A lift-off battery door on an outdoor vehicle is a single 3 mm aluminium sheet, 945 mm wide and 610 tall, and needs a stiffener across its back. At the height in question, the opening behind the door is 772 mm wide, and there is 40 mm of free depth. Two 20 mm wide uprights, one above and one below, butt against the stiffener 282 mm from the opening's front edge. People lean on the door with up to 200 N, and lift it off by hand. The yearly number is 20.

Weight counts on a door that is lifted by hand, so the stiffener is aluminium, and a closed tube gives the most stiffness for it. A 20 x 20 x 2 tube in 6063-T6 has a second moment of 6,900 mm⁴. The whole 610 mm height of bare sheet has about 1,400.

I saw it to 735 mm. That leaves 17 mm to the opening's front edge and 20 at the rear, so the door goes on without catching. The door rests on the opening's rim, beyond the tube's ends, so the span is at least 772 mm. If 200 N acts at its middle, the bending moment is 39 N m and the stress 56 MPa, low enough for metal softened by welding.

The flat sides give the sheet and the uprights a face to be stitch-welded to. Short stitches keep the thin door from warping. The ends stay square, and the tube has no holes.

The part in FreeCAD (millimetres):

```python
"""Door rail. X runs forward along the tube's middle; the opening's front edge is at x = 452, and the uprights' middle at x = 170."""

import FreeCAD as App
import Part
from FreeCAD import Vector

TUBE_WALL = 2
RIB = 20
RIB_ENDS = (-300, 435)


def span(size, middle=0):
    return middle - size / 2, middle + size / 2


def block(xs, ys, zs, r):
    """A box between limits, with the edges along x rounded."""
    box = Part.makeBox(xs[1] - xs[0], ys[1] - ys[0], zs[1] - zs[0], Vector(xs[0], ys[0], zs[0]))
    edges = [e for e in box.Edges if abs(e.tangentAt(e.FirstParameter).x) > 0.99]
    return box.makeFillet(r, edges)


def box_tube(size, lo, hi, wall=TUBE_WALL):
    """A square tube along x; its corners have a radius of two walls outside and one inside."""
    outer = block((lo, hi), span(size), span(size), 2 * wall)
    inner = block((lo, hi), span(size - 2 * wall), span(size - 2 * wall), wall)
    return outer.cut(inner)


def make_door_rib(lo, hi):
    return box_tube(RIB, lo, hi)


result = make_door_rib(*RIB_ENDS)
Part.show(result)
```
